- Ties together the heads of a robot's two mast sheets and forms the shelf that its body shell and slip ring are fixed to.
- Datum: the pan axis, x forward.
- Under it: two sheet flanges, 190 mm long, from y = ±70 to ±100. M6 screws come up at (±66, ±84), through flange and plate, into posts that carry the camera head.
- On it: the plastic shell's top, with an opening of 196 × 204 mm, held from above by M5 × 8 screws at (±65, ±116); the shell is 2.6 mm thick.
- In the middle: a 22 mm slip ring with a 44.5 mm flange and three M3 screws on a 35 mm circle.
- About a dozen leads, some with plugs on, pass up in front of and behind the slip ring. Rubber edge strip for 5 mm sheet, 2 mm thick inside the cut-out, guards them from the plate's edges.
- The shell leaves 122 mm before and behind the axis, and 145 mm to each side.
- Dry; 40 a year.

Since the head's posts stand right over the mast's flanges, their load passes straight through the plate. What remains is to keep the two sheets square and to offer threads. A flat plate does that.

I laser cut it from 5 mm 5052 aluminium, 226 × 256 mm with 12 mm corners. It reaches past the flanges to y = ±128, so the shell's screws at 116 mm have metal around them. Five millimetres give an M5 thread six turns, which spares loose nuts that nobody could reach under the closed shell.

The slip ring drops through a 23 mm hole onto three M3 threads.

Two slots, 110 × 28 mm, lie at x = ±80. They let plugs through without taking them off their leads. They end at y = ±55, clear of the post holes at 84 mm, so the plate stays whole where it ties the mast together. Edge strip lines each slot, since the bare cut edge would chafe the leads; 106 × 24 mm stay free for the plugs.

The model, in build123d:

```python
"""Top plate."""

from math import cos, radians, sin
from build123d import *

CLEAR = {3: 3.4, 4: 4.5, 5: 5.5, 6: 6.6, 8: 9}
MAST_SCREWS = (250, 168)
BODY_SCREWS = (130, 232)
TOP_PLATE, TOP_PLATE_T = (226, 256, 12), 5
HEAD_POSTS = (132, MAST_SCREWS[1])
SLIP_RING_PCD = 35
HIGH = (Align.CENTER, Align.CENTER, Align.MAX)


def grid(dx, dy, nx=2, ny=2):
    return [((i - (nx - 1) / 2) * dx, (j - (ny - 1) / 2) * dy) for i in range(nx) for j in range(ny)]


def circle(pcd, count, start=45):
    return [(pcd / 2 * cos(radians(start + k * 360 / count)), pcd / 2 * sin(radians(start + k * 360 / count))) for k in range(count)]


def above(points, z=0, at=Location()):
    return [at * Pos(x, y, z) for x, y in points]


def drill(places, d, depth):
    """Plain holes, each down the -Z of its place."""
    with Locations(*places):
        Cylinder(d / 2, depth, align=HIGH, mode=Mode.SUBTRACT)


TOP_PLATE_WAY, TOP_PLATE_WAYS = (28, 110), grid(160, 0, 2, 1)

with BuildPart() as plate:
    with BuildSketch():
        RectangleRounded(*TOP_PLATE)
        with Locations(*TOP_PLATE_WAYS):
            SlotOverall(TOP_PLATE_WAY[1], TOP_PLATE_WAY[0], rotation=90, mode=Mode.SUBTRACT)
    extrude(amount=-TOP_PLATE_T)
    drill(above(grid(*HEAD_POSTS)), CLEAR[6], TOP_PLATE_T)
    drill(above(grid(*BODY_SCREWS)), 5, TOP_PLATE_T)  # M5
    drill([Pos()], 23, TOP_PLATE_T)
    drill(above(circle(SLIP_RING_PCD, 3, 0)), 3, TOP_PLATE_T)  # M3

result = plate.part
```
